Three pressure gauges sit in a row on the side of a lifting arm, where the operator reads them. One piece carries all three, so that they can be fitted as a set. Positions are from the middle gauge's axis, x along the arm and z up.

- Gauges at x = -80, 0 and 80. Each has a 44 mm threaded barrel, a 50 mm bezel in front and a clamp ring behind, 52 mm across and 8 mm thick.
- The arm's wall is flat over a height of 105 mm. Behind each gauge it has a 53 mm recess, 8.5 mm deep, and from there a 46 mm hole right through for the barrel.
- M4 threads in the wall at (±124, ±30) and (0, ±40).
- Indoors, wiped with cleaner, knocked now and then.
- 120 a year.

A flat plate is enough: bezel and ring clamp it between them, and the recesses swallow the rings with 0.5 mm to spare, so it lies flush on the wall.

I cut it by laser from 2 mm stainless 304, which needs no paint that cleaner or knocks could spoil. Tumbling takes the sharpness off the edges.

The gauge holes are 44.5 mm, so the barrels drop in and the bezels still cover the edge by 2.75 mm all round. Six 4.5 mm holes take the M4 screws with 0.25 mm of play a side. The plate measures 262 × 92 mm. That leaves 7 mm from the end screws' centres to the edge and 6 mm from the middle ones, and stays within the 105 mm flat. The corners are rounded to 8 mm.

CAD program (CadQuery, mm):

```python
"""Gauge plate, drawn lying flat: from the middle gauge's axis, x runs along the arm, y is the brief's z (up), and z points out of the wall."""

import cadquery as cq

BOTH = (-1, 1)
CLEAR = {3: 3.4, 4: 4.5, 5: 5.5, 6: 6.6, 8: 9, 10: 11}
PANEL_T, PANEL_R = 2, 8
GAUGE_PITCH = 80
GAUGE_D = 44
GAUGE_PLATE = (262, 92)
GAUGES = [(k * GAUGE_PITCH, 0) for k in (-1, 0, 1)]
GAUGE_SCREWS = [(x, s * z) for x, z in ((-124, 30), (0, 40), (124, 30)) for s in BOTH]

result = (
    cq.Workplane("XY")
    .box(*GAUGE_PLATE, PANEL_T, centered=(True, True, False))
    .edges("|Z")
    .fillet(PANEL_R)
    .faces(">Z")
    .workplane()
    .pushPoints(GAUGE_SCREWS)
    .hole(CLEAR[4])
    .pushPoints(GAUGES)
    .hole(GAUGE_D + 0.5)
)
```
